- Carries the front end of the sill under a barn robot's right side cover.
- Coordinates: x outward from the robot's centre plane, y rearward, z up from the floor.
- Frame side: two spacers give seats at x 305, for M6 screws at (y, z) = (72, 116) and (104, 172).
- Sill side: an upright tab with its outer face at x 389, and M5 screws from outside at (62, 166), (96, 136) and (96, 118).
- Above, from x 322 outward: the cover's lower edge slopes from z 210 at y 36 to z 164 at y 118. Stay below it.
- Below: a moving arm comes up to z 99. Outside it, at about x 367, a cable to the blade swings up to z 135.
- Load: 300 N down on the sill's end.
- In sight and in reach of hands; slurry, ammonia and hosing. 400 a year.

Two upright faces 84 mm apart have to be joined, with room behind for screws and nuts. A channel open to the rear does this in one piece: an inner flange on the frame's seats, a front web, and an outer flange outside the sill's tab.

I fold it from 3 mm stainless 304, which needs no coating against slurry, and tumble it so that its edges are safe to touch. It is 87 wide and 82 deep. It runs from z 102, just above the arm, to z 188.

At that height the rear of the outer flange would run into the cover, so its top slopes down from y 52 to the back. The lower front corner of the outer half is cut away too, up to z 136, to clear the cable.

That leaves a web 52 high. 300 N at 49 mm bends it with 14.7 N·m, or 11 MPa. Twist counts for more, since the channel is open. The sill's screws lie on average 47 mm behind the web, so the load twists it with 14.1 N·m, which is 90 MPa of shear in 52 x 3. At 84 mm it twists the inner flange with 25.2 N·m, which is 98 MPa in 86 x 3. That is as hard on the steel as a pull of 170 MPa; 304 yields at about 210, so it holds. The holes are 6.6 and 5.5, to give the screws some play.

The model, in FreeCAD:

```python
"""Right corner. Here x runs to the robot's left, so the part lies at negative x: the brief's x with a minus sign."""

import FreeCAD as App
import Part
from FreeCAD import Vector

CORNER_X, CORNER_Y, CORNER_Z, CORNER_LOW, CORNER_NOTCH, BRACKET_T = 392, 36, 188, 102, (343, 136), 3
FOLD = BRACKET_T + 4  # outside radius of the brackets' bends
CORNER_BOLTS = [(72, 116), (104, 172)]
SILL_SCREWS = [(62, 166), (96, 136), (96, 118)]
SIDE_X = 305


def rounded_block(length, width, height, corner, radius):
    """A box from its low corner, with the two upright edges at low y rounded."""
    box = Part.makeBox(length, width, height, corner)
    edges = [e for e in box.Edges
             if abs(e.CenterOfMass.y - corner.y) < 1e-3
             and abs(e.CenterOfMass.z - corner.z - height / 2) < 1e-3]
    return box.makeFillet(radius, edges)


def side_prism(points, x, length):
    """The outline through the corners (y, z), extruded along x."""
    corners = [Vector(x, y, z) for y, z in points]
    return Part.Face(Part.makePolygon(corners + corners[:1])).extrude(Vector(length, 0, 0))


def holes(d, spots, x, depth):
    """Holes along x at the spots (y, z), so deep to either side of x."""
    return [Part.makeCylinder(d / 2, 2 * depth, Vector(x - depth, y, z), Vector(1, 0, 0)) for y, z in spots]


def make_left_corner():
    back = 118
    height = CORNER_Z - CORNER_LOW
    outside = rounded_block(CORNER_X - SIDE_X, back - CORNER_Y, height,
                            Vector(SIDE_X, CORNER_Y, CORNER_LOW), FOLD)
    inside = rounded_block(CORNER_X - SIDE_X - 2 * BRACKET_T, back - CORNER_Y, height + 2,
                           Vector(SIDE_X + BRACKET_T, CORNER_Y + BRACKET_T, CORNER_LOW - 1), FOLD - BRACKET_T)
    corner = outside.cut(inside)

    notch_x, notch_z = CORNER_NOTCH
    corner = corner.cut(side_prism([(30, 95), (63, 95), (46, notch_z), (30, notch_z)], notch_x, 60))
    corner = corner.cut(side_prism([(52, CORNER_Z), (back + 2, 141), (back + 2, 200), (52, 200)], notch_x, 60))

    for hole in holes(5.5, SILL_SCREWS, CORNER_X, 10) + holes(6.6, CORNER_BOLTS, SIDE_X, 10):
        corner = corner.cut(hole)
    return corner


result = make_left_corner().mirror(Vector(0, 0, 0), Vector(1, 0, 0))
Part.show(result)
```
